When the heel presses a treadle pedal, this part pushes up a 12 mm ball of soft C10C steel on the end of the drive rod, with 100 N, while the ball tilts up to 13° either way at 100 cycles a minute. It must also let the owner take up play from below with a screwdriver. Heights are from the ball's centre. A steel cap closes over the ball's upper half; it is threaded M14 × 1.5 from 3 to 20 mm below the centre, and 12.5 mm wide above the thread. The cap stands on the pedal's eye, 10 mm thick with a 14.5 mm hole, and under the eye a thin M14 × 1.5 nut, 7 mm high, clamps everything and locks the setting. Greased; 20,000 a year.

The part is a threaded stud with a seat in its top. Cold heading forms the seat and the screwdriver slot in C10C steel, and the M14 × 1.5 thread is rolled, so nothing is cut.

The seat has a radius of 6.06 mm, just over the ball's. It opens 10.5 mm wide at the top face, so 100 N presses with only about 1.2 MPa. The ball slides in grease at under 10 mm/s on average, so the cup can stay as soft as the ball, and the screwdriver takes up what wears.

The top 2 mm are reduced to 12 mm, so the cup can move up into the cap's 12.5 mm bore as the joint wears. The length of 38 mm is 17 mm in the cap, 10 mm in the eye, 7 mm in the nut and 4 mm beyond it, where the slot, 1.6 mm wide and 2.5 mm deep, stays in reach.

The model, in OpenSCAD:

```openscad
// Ball cup. Screwed into the cap until the ball has no shake; its nut clamps the pedal's eye against the cap and locks it.

$fn = 96;

SCREW_SLOT = [1.6, 2.5];
KEEPER_D = 28;
CUP_D = 14;  // M14 x 1.5
CUP_NOSE = 12;
CUP_L = 38;
CUP_SINK = 3;
SOCKET_R = 6.06;

r = CUP_D / 2;
nose = CUP_NOSE / 2;
end = -CUP_SINK - CUP_L;

// A solid of revolution about z, from corners [radius, z].
module turned(profile) {
    rotate_extrude()
        polygon(profile);
}

module slotted(top, width, depth) {
    difference() {
        children();
        translate([0, 0, top])
            cube([2 * KEEPER_D, width, 2 * depth], center = true);
    }
}

module cup() {
    difference() {
        turned([
            [0, -CUP_SINK],
            [nose, -CUP_SINK],
            [nose, -CUP_SINK - 2],
            [r, -CUP_SINK - 3],
            [r, end + 1],
            [r - 1, end],
            [0, end]
        ]);
        sphere(r = SOCKET_R);
    }
}

slotted(end, SCREW_SLOT[0], SCREW_SLOT[1])
    cup();
```
